Design the cloth hood that covers the pad side of the thumb in a rehabilitation glove. It is sewn to a back strip, and the two form a closed pocket.

The seam lies in one plane. Measure x along the thumb in that plane, and depth down from it.

- The strip's edge runs 13 mm to each side of the centre line up to x = 30 mm, 12 mm at x = 46, then round to a point at x = 57. Its mouth is at x = -8.
- Thumb below the plane: about 7.6 mm deep and 9.5 mm half wide near the mouth; 6.7 mm deep and 8 mm half wide at x = 28; its tip is at about x = 47.
- The thumb bends up to 40 degrees at x = 10.5 and again at x = 31.5 mm.
- It is worn against the skin, and the wearer should still feel a cup through it.
- 20,000 a year.

A flat blank would have to be gathered round the tip to make this depth, and the gathers would press on the thumb. So I draw a stretch laminate over a heated form, which puts the fullness into the cloth before sewing. The laminate is 1.5 mm thick, to keep some feel for the cup and to fold easily at the two joints.

The hood starts at x = -4, 4 mm inside the strip's mouth. Its outside is 10.5 mm deep there, 8 mm at x = 36 and 7 mm at x = 46. Less the wall, about 1.3 mm is free under the thumb near the mouth and 0.3 mm at x = 28, so it fits closely and the stretch takes up a thicker thumb. At the sides there are 2 mm near the mouth.

The rim follows the strip's edge, within 0.4 mm, to the point at x = 57. The domed end leaves about 8 mm beyond the thumb for a longer one. The section is a slightly squared oval, with no corner to crease.

The part in FreeCAD (millimetres):

```python
"""Thumb sleeve, drawn upside down: the seam lies at z = 0, and z is the depth below it."""

import math
import FreeCAD as App
import Part
from FreeCAD import Vector

SLEEVE_T = 1.5
THUMB_SLEEVE = ([(-4, 13, 10.5), (36, 13, 8), (46, 12, 7)], 11, 2.2)
POCKET_STEP = 4  # between the sections of a loft


def rounded(angle, fullness):
    """A point of a unit superellipse."""
    return [math.copysign(abs(v) ** (2 / fullness), v) for v in (math.cos(math.radians(angle)), math.sin(math.radians(angle)))]


def stations(pocket, wall=0):
    """(x, half width, height) along a pocket and over its domed tip, wall inside its skin."""
    (first, middle, last), dome, _ = pocket
    rows = []
    for a, b in ((first, middle), (middle, last)):
        steps = round((b[0] - a[0]) / POCKET_STEP)
        for k in range(steps):
            x, w, h = [p + (q - p) * k / steps for p, q in zip(a, b)]
            rows.append((x, w - wall, h - wall))
    for angle in (0, 18, 36, 52, 66, 76, 83):
        c, s = rounded(angle, 2)
        rows.append((last[0] + (dome - wall) * s, (last[1] - wall) * c, (last[2] - wall) * c))
    return rows


def pad(pocket, wall=0, skirt=0):
    """The solid form of a pocket; with a wall, the room inside it, which runs past its opening and down by skirt."""
    rows, wires = stations(pocket, wall), []
    if wall:
        rows = [(rows[0][0] - POCKET_STEP, *rows[0][1:])] + rows
    turns = [rounded(a, pocket[2]) for a in (0, 6, 20, 45, 70, 84, 90, 96, 110, 135, 160, 174)] + [(-1, 0)]
    drop = 0.1 if skirt else 0
    for x, w, h in rows:
        points = [Vector(x, w * c, h * s - drop) for c, s in turns]
        arch = Part.BSplineCurve()
        arch.interpolate(Points=points, Parameters=[float(i) for i in range(len(points))])
        foot = [Vector(x, -w, -skirt), Vector(x, w, -skirt)] if skirt else []
        base = Part.makePolygon([points[-1], *foot, points[0]])
        wires.append(Part.Wire([arch.toShape(), *base.Edges]))
    return Part.makeLoft(wires, True, False, False, 8)


pocket = THUMB_SLEEVE
wall = SLEEVE_T

result = pad(pocket).cut(pad(pocket, wall, skirt=1))
Part.show(result)
```
